Two snips blades cross and turn on this bolt, which also sets how tightly they lie together. Distances run from the front blade's outer face, along the axis.

1. Front blade: 0 to 6.4 mm, bore 8.5 mm, with a flat seat 13 mm across. It turns on the bolt.
2. Rear blade: bore 8.5 mm from 6.4 to 10.4 mm, then tapped M8 x 1 to 14.4 mm. It moves with the bolt.
3. A jam nut 4 mm high follows, 13 mm across flats. The fitter should need only that spanner size.
4. The blades push sideways on the bolt in opposite directions at 6.4 mm, with up to 6.2 kN.
5. Play in the bores must stay under 0.05 mm.
6. As the faces wear, the bolt must screw in up to 0.5 mm further.
7. The tool is kept in damp vans.

Yearly need: 200,000.

The load crosses the bolt at 6.4 mm, so no thread should lie there. I give it a ground shank of 8.47 mm, which leaves 0.03 mm of play and carries 6200/56 = 110 MPa in shear.

The shank is 8.9 mm long, so it bears 2.5 mm deep in the rear blade. The tapping starts at 10.4 mm. The 1.5 mm between them holds one pitch of thread run-out and the 0.5 mm of take-up.

The M8 x 1 thread runs on to 20 mm, which is 1.6 mm past the jam nut, with a 0.5 mm chamfer at the point. The head is a 13 mm hexagon, 5 mm high, with chamfered corners and a shallow dimple on top.

It is cold headed in 23MnB4 and trimmed to the hexagon. The thread is rolled, then the bolt is hardened and tempered, ground on the shank, and blackened and oiled against rust.

The part in CadQuery (millimetres):

```python
"""Blade bolt."""

import math
import cadquery as cq

PIN_TAIL = 5
BOLT_THREAD = 8  # M8 x 1, tapped in the far blade
BOLT_HOLE, BOLT_PLAY, PILOT_DEPTH = 8.5, 0.03, 4
BOLT_D = BOLT_HOLE - BOLT_PLAY
PITCH = {PIN_TAIL: 0.8, BOLT_THREAD: 1}
NEAR_HUB = 6.4
BOLT_AF, BOLT_HEAD, HEX_CHAMFER, HEX_INSET = 13, 5, 30, 0.3  # for a 13 mm spanner
PIP_D, PIP_DEPTH = 3.5, 0.3  # in the middle of the hexagon head
BOLT_L = 20
POINT = 0.5
TAKE_UP = 0.5
BOLT_SHANK = NEAR_HUB + PILOT_DEPTH - PITCH[BOLT_THREAD] - TAKE_UP


def hexagon(flats, height, nut=True):
    """A hexagon with chamfered corners: on top for a head, at both ends for a nut."""
    r = flats / 2 - HEX_INSET
    drop = 2 * math.tan(math.radians(HEX_CHAMFER))
    envelope = (
        cq.Workplane("XZ")
        .polyline([(0, 0), (r, 0), (r + 2, drop if nut else 0), (r + 2, height - drop), (r, height), (0, height)])
        .close()
        .revolve(360, (0, 0, 0), (0, 1, 0))
    )
    return (
        cq.Workplane("XY")
        .polygon(6, flats / math.cos(math.radians(30)))
        .extrude(height)
        .intersect(envelope)
    )


part = hexagon(BOLT_AF, BOLT_HEAD, nut=False)
for diameter, length in ((BOLT_D, BOLT_SHANK), (BOLT_THREAD, BOLT_L)):
    part = part.union(cq.Workplane("XY").circle(diameter / 2).extrude(-length))
part = part.faces("<Z").edges().chamfer(POINT)

result = (
    part.copyWorkplane(cq.Workplane("XY", origin=(0, 0, BOLT_HEAD)))
    .circle(PIP_D / 2)
    .cutBlind(-PIP_DEPTH, taper=45)
)
```
